The front of a prosthetic shin needs a removable cover that also closes its electronics bay. Heights are from the shin's lower end, depths from the leg's axis. The finished outer surface is 44 mm wide and 22 mm forward at the bottom, 75 and 39 mm at 129 mm, and 77 and 47 mm at 206 mm; it is widest up to 5 mm behind the axis. The frame's seat lies 1.7 mm under that surface and wraps round to 31 mm behind the axis. On each flank it has three pockets 0.8 mm deep, their tops at 108, 66 and 28 mm. A knee cap's rounded tongue, 53 mm wide, comes down to 202 mm. A 1.7 mm foam strip stands on the bay's edge, 2.7 mm under the surface. A radio works behind the cover. It meets knocks, rain and sweat. 2,500 a year.

The cover must wrap past the shin's widest line to hold, so its edges spring open by about 3 mm a side. Metal would block the radio. I take glass-filled nylon, 1.5 mm thick, which is tough and springs back.

Wrapped like this, it could not leave a mould that opens to the front. The shin narrows steadily toward the ankle, so I mould the cover along its length, like a cup. Everything on it has to respect that direction: the six inner barbs and the shallow line down the front all run out downward.

The barbs are 0.8 mm high and catch about 0.6 mm in the frame's pockets. They have a slope toward the rear, to slide on, and a steep front face, to hold. The wall leaves 1.2 mm for the 1.7 mm foam, a squeeze of about 30%. Bevelled edges and a faint crease on each flank finish the outside.

CAD program (CadQuery, mm):

```python
"""Shin cover. Springs over the frame's flanks, hooks into their pockets and closes the electronics bay. Its barbs and its crest line run out downward, the way it leaves the mould.

The origin lies on the leg's axis, 242 mm above the shin's lower end; x points to the rear and z up."""

import math
import cadquery as cq

DOWN, BACK, OUTER = cq.Vector(0, 0, -1), cq.Vector(1, 0, 0), cq.Vector(0, -1, 0)
SIDES = (-1, 1)


def tan(degrees):
    return math.tan(math.radians(degrees))


KNEE_ROWS = (
    (-246, -22, 22, 22, 2.0, 2.0, 0),
    (-232, -23, 24, 24, 2.0, 2.0, 0),
    (-215, -24, 27, 26, 2.1, 2.1, 1),
    (-187, -28, 35, 30, 2.2, 2.3, 3),
    (-157, -32, 46, 34, 2.3, 2.4, 4),
    (-132, -36, 53, 36.5, 2.3, 2.5, 5),
    (-113, -39, 56, 37.5, 2.3, 2.6, 5),
    (-92, -41, 56, 38, 2.3, 2.7, 4),
    (-68, -44, 55, 38.5, 2.4, 2.8, 3),
    (-36, -47, 54, 38.5, 2.5, 3.0, 1),
    (-14, -51, 54, 37.5, 2.6, 3.0, 0),
    (2, -52, 54, 37, 2.6, 3.0, 0),
    (12, -49, 54, 36.5, 2.6, 3.0, 0),
    (19, -43, 52, 34, 2.6, 3.0, 0),
    (25, -32, 48, 27, 2.6, 3.0, 0),
)
FRAME_TOP, FRAME_BOTTOM = 21, -242
COVER_WALL = 1.5
DRAFT = 1
CREST_LINE = (1, 0.4, -25.7)  # the line down the shin: width, depth, and x where it runs out
FLANK_LINE = ((-38.5, -22), (-30, -80), (-22, -150), (-16, -236))  # a crease beside it on each side
COVER_BEVEL = (2.5, 0.7, 0.3)
END_BEVEL = [(21.7, FRAME_BOTTOM), (30, FRAME_BOTTOM), (30, FRAME_BOTTOM + 5), (24.5, FRAME_BOTTOM + 5)]
SHIN_EDGE = ((-70, -15), (-38, -15, 2), (-26, -31, 40), (32, -126, 16), (24, -164, 100), (10, -250), (-70, -250))
CAP_TONGUE = (-12, 27, 28)  # z of its centre, half width, depth
BARBS = ((4, -134), (2, -176), (0, -214))  # x and z of the tops of the shin cover's barbs on each flank
BARB_L = 5
BARB_W = 11
BARB_H = 0.8


def outline(points):
    """A closed side outline (x, z) whose corners (x, z, radius) may be rounded. The first corner is sharp."""
    flat = [cq.Vector(p[0], p[1], 0) for p in points]
    path = cq.Workplane("XZ").moveTo(flat[0].x, flat[0].y)
    for k in range(1, len(points)):
        here = flat[k]
        if len(points[k]) < 3:
            path = path.lineTo(here.x, here.y)
            continue
        r = points[k][2]
        a, b = (flat[k - 1] - here).normalized(), (flat[(k + 1) % len(flat)] - here).normalized()
        half = math.acos(a.dot(b)) / 2
        reach, rise = r / math.tan(half), r / math.sin(half) - r
        start, middle, end = here + a * reach, here + (a + b).normalized() * rise, here + b * reach
        path = path.lineTo(start.x, start.y).threePointArc((middle.x, middle.y), (end.x, end.y))
    return path.close()


def even(rows, count):
    """Rows at even steps, on curves that pass through the given ones and never overshoot them."""
    steps = [math.hypot(b[0] - a[0], max(abs(v - u) for u, v in zip(a[1:4], b[1:4]))) for a, b in zip(rows, rows[1:])]
    rates = [[(v - u) / h for u, v in zip(a, b)] for a, b, h in zip(rows, rows[1:], steps)]
    inner = [[2 * p * q / (p + q) if p * q > 0 else 0 for p, q in zip(a, b)] for a, b in zip(rates, rates[1:])]
    slopes, out = [rates[0], *inner, rates[-1]], []
    for i in range(count):
        s, k = i * sum(steps) / (count - 1), 0
        while k < len(steps) - 1 and s > steps[k]:
            s, k = s - steps[k], k + 1
        t, h = s / steps[k], steps[k]
        weights = ((1 + 2 * t) * (1 - t) ** 2, t * t * (3 - 2 * t), t * (1 - t) ** 2 * h, t * t * (t - 1) * h)
        out.append([sum(w * v for w, v in zip(weights, four)) for four in zip(rows[k], rows[k + 1], slopes[k], slopes[k + 1])])
    return out


def girth(row, count=32, fine=360):
    """Evenly spaced points round one level of a skin."""
    z, front, rear, half, n_front, n_rear, mid = row
    line = []
    for k in range(fine + 1):
        c, s = -math.cos(k * math.tau / fine), -math.sin(k * math.tau / fine)
        reach, n = (rear - mid, n_rear) if c > 0 else (mid - front, n_front)
        r = (abs(c) ** n + abs(s) ** n) ** (-1 / n)
        line.append(cq.Vector(mid + reach * r * c, half * r * s, z))
    run = [0]
    for a, b in zip(line, line[1:]):
        run.append(run[-1] + (b - a).Length)
    points, i = [], 0
    for k in range(count):
        s = run[-1] * (k + 0.5) / count
        while run[i + 1] <= s:
            i += 1
        points.append(line[i] + (line[i + 1] - line[i]) * ((s - run[i]) / (run[i + 1] - run[i])))
    return points


def skin(rows, depth=0, levels=30):
    """The smooth solid through the rows, or the one that lies so deep under its surface."""
    grid, wires = [girth(row) for row in even(rows, levels)], []
    for i, level in enumerate(grid):
        points = []
        for k, point in enumerate(level):
            rise = grid[min(i + 1, levels - 1)][k] - grid[max(i - 1, 0)][k]
            sunk = point - (level[(k + 1) % len(level)] - level[k - 1]).cross(rise).normalized() * depth
            points.append(sunk + rise * ((point.z - sunk.z) / rise.z) if i in (0, levels - 1) else sunk)
        edge = cq.Edge.makeSpline(points, periodic=True, parameters=list(range(len(points) + 1)))
        wires.append(cq.Wire.assembleEdges([edge]))
    return cq.Solid.makeLoft(wires)


def on_skin(body, start, way):
    """Where a ray from inside leaves a skin, and the normal there."""
    ray = cq.Edge.makeLine(start, start + way * 100).intersect(body)
    point = max((v.Center() for v in ray.Vertices()), key=lambda p: p.dot(way))
    return point, cq.Workplane(body).faces("%BSPLINE").val().normalAt(point)


def barb(body, x, z, side):
    """A barb on the shin cover's inside, drafted downward."""
    point, normal = on_skin(body, cq.Vector(x, 0, z), cq.Vector(0, side, 0))
    rear, inward = (BACK - normal * normal.x).normalized(), normal * -1
    section = ((0, -0.5), (BARB_L, -0.5), (1.2, BARB_H), (0, BARB_H))
    top = cq.Wire.makePolygon([point + rear * u + inward * v for u, v in section], close=True)
    return cq.Solid.extrudeLinear(top, [], (DOWN + (inward - rear) * tan(DRAFT)) * (2 * BARB_W))


def along_flank(body, path, section, count=40):
    """A cutter with a section (forward of the line, over the skin) that runs down a side line of the knee."""
    hits = [on_skin(body, path.positionAt(k / count), OUTER) for k in range(count + 1)]
    wires = []
    for k, (point, normal) in enumerate(hits):
        forward = (hits[min(k + 1, count)][0] - hits[max(k - 1, 0)][0]).cross(normal).normalized()
        wires.append(cq.Wire.makePolygon([point + forward * u + normal * v for u, v in section], close=True))
    return cq.Solid.makeLoft(wires)


def side_line(points, top, bottom):
    """The stretch of a side outline that runs down over the knee, between two heights."""
    box = cq.Solid.makeBox(120, 2, top - bottom, cq.Vector(-35, -1, bottom))
    line = cq.Wire.combine(outline(points).val().intersect(box).Edges())[0]
    points = [line.positionAt(k / 80) for k in range(81)]
    return cq.Edge.makeSpline(sorted(points, key=lambda p: -p.z))


def bevel(width, depth, past):
    return ((-past, -depth * (1 + past / width)), (1.5 * width, depth / 2), (-past, depth / 2))


outside = skin(KNEE_ROWS)
inside = skin(KNEE_ROWS, COVER_WALL)

z, half, reach = CAP_TONGUE
tongue = cq.Workplane("YZ", origin=(0, 0, z)).ellipse(half, reach).extrude(-80)
shin_zone = outline(SHIN_EDGE).extrude(60, both=True).cut(tongue)

width, depth, end = CREST_LINE
line = (
    cq.Workplane("XZ")
    .polyline([(-70, FRAME_BOTTOM), (end, FRAME_BOTTOM), (end, -30), (-70, -30)])
    .close()
    .extrude(width / 2, both=True)
    .cut(cq.Workplane(skin(KNEE_ROWS, depth)))
)

room = cq.Workplane(inside)
for x, z in BARBS:
    for side in SIDES:
        room = room.cut(cq.Workplane(barb(inside, x, z, side)))

frame_height = (
    cq.Workplane("XY", origin=(0, 0, FRAME_BOTTOM)).rect(600, 600).extrude(FRAME_TOP - FRAME_BOTTOM)
)
end_bevel = cq.Workplane("XZ").polyline(END_BEVEL).close().revolve(360, (0, 0), (0, 1))
edge_bevel = along_flank(outside, side_line(SHIN_EDGE, -19.5, FRAME_BOTTOM - 1), bevel(*COVER_BEVEL))
crease = along_flank(
    outside,
    cq.Edge.makeSpline([cq.Vector(x, 0, z) for x, z in FLANK_LINE]),
    ((0, -0.3), (3, 0.3), (-3, 0.3)),
    16,
)

cover = cq.Workplane(outside).intersect(frame_height).cut(end_bevel).intersect(shin_zone)
for cutter in (edge_bevel, crease):
    cover = cover.cut(cq.Workplane(cutter)).cut(cq.Workplane(cutter.mirror("XZ")))
cover = cover.cut(room).cut(line)

result = cover
```
